- Job: a pull-out key on a robotic mower's tail. While it is out, the motors have no power, so someone can reach the blades.
- Mates with a bought key switch. Its slot is 13.96 x 3.96 mm at the mouth with 0.8 mm corners, 14.2 deep, and narrows by 0.6° a side.
- The key must reach within 1 mm of the slot's bottom to close the switch; the switch's own spring holds it.
- The switch's face round the slot is 24 x 13 mm, and the key should stop against it.
- Pulled with thumb and finger, also in work gloves, and easy to find in grass.
- The key carries no current.
- Sun, rain, hosing, -10 to 40 °C; it will be dropped on paving.
- Yearly need: 80,000.

The slot fixes the blade's shape: it is 13.8 x 3.8 mm at the shoulder with 0.8 mm corners, tapering by 0.6° as the slot does. That leaves 0.08 mm a side, so the grip's shoulder stops the key on the switch, and the blade, 13.7 mm long, ends 0.5 mm short of the bottom. A blade of 14 x 4 mm would be 0.02 mm a side too big for the slot, and on this taper it would wedge 1.9 mm early, 2.4 mm from the bottom, where the switch stays open. Forced further, it would jam.

The grip is 24 x 10 mm and stands 15 mm proud of the switch, with 1° of draft inside and out. Its long sides are there for thumb and finger, and it covers the slot. A grip only 5.3 mm high would be too low to pull in work gloves, and if its sides narrowed by 3° toward the hand, fingers would slip off. The key reaches 13.3 mm further out than the charging strips on either side of it. The designer of the charging station that the tail backs up to is therefore asked for a pocket opposite the key, 30 mm wide, 30 mm high and 16 mm deeper than the station's contacts stand when the mower is docked.

It is injection moulded in orange PC-ABS, which is tough enough for a fall on paving and easy to see in grass. A solid grip would be 10 mm thick and would sink as it cooled. A recess of 18.5 x 4.6 mm, 12.7 mm deep, in its outer face leaves walls of 2.4 to 2.9 mm. The mould parts at the shoulder, so grip and blade each draw from their own half.

CAD program (build123d, mm):

```python
"""Safety key. z points out of the mower, and the switch's face, where the shoulder rests, is at z = 3.7."""

import math
from build123d import *

def oblong(w, h, r=0, at=(0, 0)):
    return [(at[0] + a * w / 2, at[1] + b * h / 2, r) for a, b in ((1, -1), (1, 1), (-1, 1), (-1, -1))]


DRAFT = 1.0


def outline(corners, inset=0.0, z=0.0):
    """A closed wire through corners (x, y, radius), moved inward by inset."""
    points = [Vector(c[0], c[1], z) for c in corners]
    hand = math.copysign(1, sum(p.cross(q).Z for p, q in zip(points, points[1:] + points[:1])))
    bends = []
    for k, p in enumerate(points):
        a, b = (p - points[k - 1]).normalized(), (points[(k + 1) % len(points)] - p).normalized()
        turn = math.atan2(a.cross(b).Z, a.dot(b))
        p = p + Vector(-a.Y - b.Y, a.X + b.X) * (hand * inset / (1 + a.dot(b)))
        r = max(corners[k][2] - math.copysign(1, turn * hand) * inset, 0.3) if corners[k][2:] and corners[k][2] else 0
        leg = r * abs(math.tan(turn / 2))
        bends.append((p - a * leg, p + (b - a).normalized() * (r / math.cos(turn / 2) - r), p + b * leg) if r else (p,))
    edges = []
    for bend, after in zip(bends, bends[1:] + bends[:1]):
        edges += [Edge.make_three_point_arc(*bend)] if len(bend) > 1 else []
        edges.append(Edge.make_line(bend[-1], after[0]))
    return Wire(edges)


def tiers(*levels, on=Plane.XY):
    """A solid ruled through levels (corners, inset, z)."""
    return Solid.make_loft([outline(*level) for level in levels], ruled=True).moved(on.location)


def lean(height, draft=DRAFT):
    return abs(height) * math.tan(math.radians(draft))


def prism(corners, z0, z1, draft=DRAFT, inset=0.0, on=Plane.XY):
    """An outline that has its size at z0 and narrows by the draft toward z1."""
    if not draft:
        return Solid.extrude(Face(outline(corners, inset, z0)), (0, 0, z1 - z0)).moved(on.location)
    return tiers((corners, inset, z0), (corners, inset + lean(z1 - z0, draft), z1), on=on)


def cut(*solids):
    add([s for item in solids for s in (item if isinstance(item, list) else [item])], mode=Mode.SUBTRACT)


with BuildPart() as key:
    # a grip for gloved fingers, and a blade that clears the slot by 0.08 a side, so that the shoulder stops the key
    add([prism(oblong(24, 10, 2), 3.7, 18.7, 1), prism(oblong(13.8, 3.8, 0.8), 3.7, -10, 0.6)])
    cut(prism(oblong(18.5, 4.6, 1), 18.7, 6, 1))

result = key.part
```
